A compound gear in a greased spur gearbox takes torque through a large wheel and passes it on through a small pinion. This piece is the pinion and carries the wheel. Datum: the stop at the motor end of its room, z along the pin.

- Turns on a fixed, hardened 2 mm m6 pin, between stops 7.9 mm apart, at up to 2,800 rpm.
- Carries a steel wheel with a reamed 3.50 mm bore, at z = 0.4 to 3.4 mm. The wheel must not touch the stop.
- Drives a 24-tooth gear at 24:11: module 0.4, 20 degrees, shift -0.4, centres 7.0 mm. That gear is 3 mm wide and starts at z = 4.2 or 4.9 mm. It enters from the far end.
- At stall: 0.13 N m from the wheel, 61 N at the teeth.
- 6,000 a year.

Phosphor bronze runs directly on the hardened pin, so no separate bush has to fit inside a 3.72 mm root circle. Spigot, tip circle and bore are turned in one chucking, then 11 teeth are hobbed with a +0.4 shift against undercutting. At 61 N they see 61 / (3 x 0.4 x 0.3) = 170 MPa, at stall only.

The spigot is 3.53 mm, smaller than the root circle, so the hob runs out over it. The press alone drives the wheel, so the spigot is held within 0.008 mm. It is 3.3 mm long; the last 0.3 mm stands past the wheel and takes the thrust.

The bore is 2.03 mm under the teeth and 2.1 mm under the spigot. Pressing closes it there by about 0.035 mm, and at 2.03 it would pinch the pin. The far tooth ends are chamfered 0.3 mm.

CAD program (build123d, mm):

```python
"""Cluster pinion. A bronze pinion that runs on its pin, with a spigot on which a steel gear wheel is pressed.

z = 0 is the spigot's free end, which lies at z = 0.1 mm from the brief's datum.
"""

import math
from build123d import *

SIDES = (1, -1)
MODULE = 0.4
PINION_TEETH = 11
SHIFT = 0.4
BACKLASH = 0.04
PIN_RUN_D = 2.03
PIN_RELIEF_D = 2.1
PINION_W, WHEEL_W, THRUST = 4.4, 3, 0.3
WHEEL_BORE, WHEEL_PRESS, LEAD_IN = 3.5, 0.03, 0.3
SLIM_LEAD = LEAD_IN * math.tan(math.radians(30))  # the width of a lead-in at 30 degrees, on small end faces
CLUSTER_L = THRUST + WHEEL_W + PINION_W
LOW = (Align.CENTER, Align.CENTER, Align.MIN)


def tan(degrees):
    return math.tan(math.radians(degrees))


def polar(radius, degrees):
    return radius * math.cos(math.radians(degrees)), radius * math.sin(math.radians(degrees))


def turned(*points):
    """The half section (radius, z) of a round piece."""
    with BuildSketch(Plane.XZ) as section:
        Polygon(*points, align=None)
    return section.sketch


def tip_d(teeth, shift):
    return MODULE * (teeth + 2 + 2 * shift)


def gear_outline(teeth, shift, z=0):
    """Involute teeth of 20 degrees, the first one on +x."""
    pitch, tip = MODULE * teeth / 2, tip_d(teeth, shift) / 2
    base, root = pitch * math.cos(math.radians(20)), tip - 2.25 * MODULE
    thickness = MODULE * (math.pi / 2 + 2 * shift * tan(20)) - BACKLASH

    def half_angle(radius):
        roll = math.acos(min(base / radius, 1))
        return math.degrees(thickness / (2 * pitch) + tan(20) - math.tan(roll) + roll) - 20

    start = max(base, root)
    radii = [start + (tip - start) * (k / 4) ** 1.5 for k in range(5)]
    with BuildSketch(Plane.XY.offset(z)) as outline:
        with BuildLine():
            for tooth in range(teeth):
                middle, step = 360 * tooth / teeth, 360 / teeth
                for s in SIDES:
                    Spline(*[polar(r, middle + s * half_angle(r)) for r in radii])
                    if root < base:
                        Line(polar(root, middle + s * half_angle(base)), polar(base, middle + s * half_angle(base)))
                CenterArc((0, 0), tip, middle - half_angle(tip), 2 * half_angle(tip))
                CenterArc((0, 0), root, middle + half_angle(start), step - 2 * half_angle(start))
        make_face()
    return outline.sketch


def tooth_lead(teeth, shift, z, way):
    """The chamfer on those ends of the teeth that slide into mesh, at the face z that looks that way."""
    tip = tip_d(teeth, shift) / 2
    return turned((tip - 2 * LEAD_IN, z + way * LEAD_IN), (tip + LEAD_IN, z + way * LEAD_IN), (tip + LEAD_IN, z - 2 * way * LEAD_IN))


seat, shoulder = (WHEEL_BORE + WHEEL_PRESS) / 2, THRUST + WHEEL_W
with BuildPart() as pinion:
    revolve(turned((0, 0), (seat - SLIM_LEAD, 0), (seat, LEAD_IN), (seat, shoulder), (0, shoulder)), Axis.Z)
    extrude(gear_outline(PINION_TEETH, SHIFT, shoulder), PINION_W)
    revolve(tooth_lead(PINION_TEETH, SHIFT, CLUSTER_L, 1), Axis.Z, mode=Mode.SUBTRACT)
    Hole(PIN_RUN_D / 2)
    Cone(PIN_RELIEF_D / 2 + SLIM_LEAD, PIN_RELIEF_D / 2, LEAD_IN, align=LOW, mode=Mode.SUBTRACT)
    Cylinder(PIN_RELIEF_D / 2, shoulder, align=LOW, mode=Mode.SUBTRACT)  # the press fit closes this part of the bore by about 0.035

result = pinion.part
```
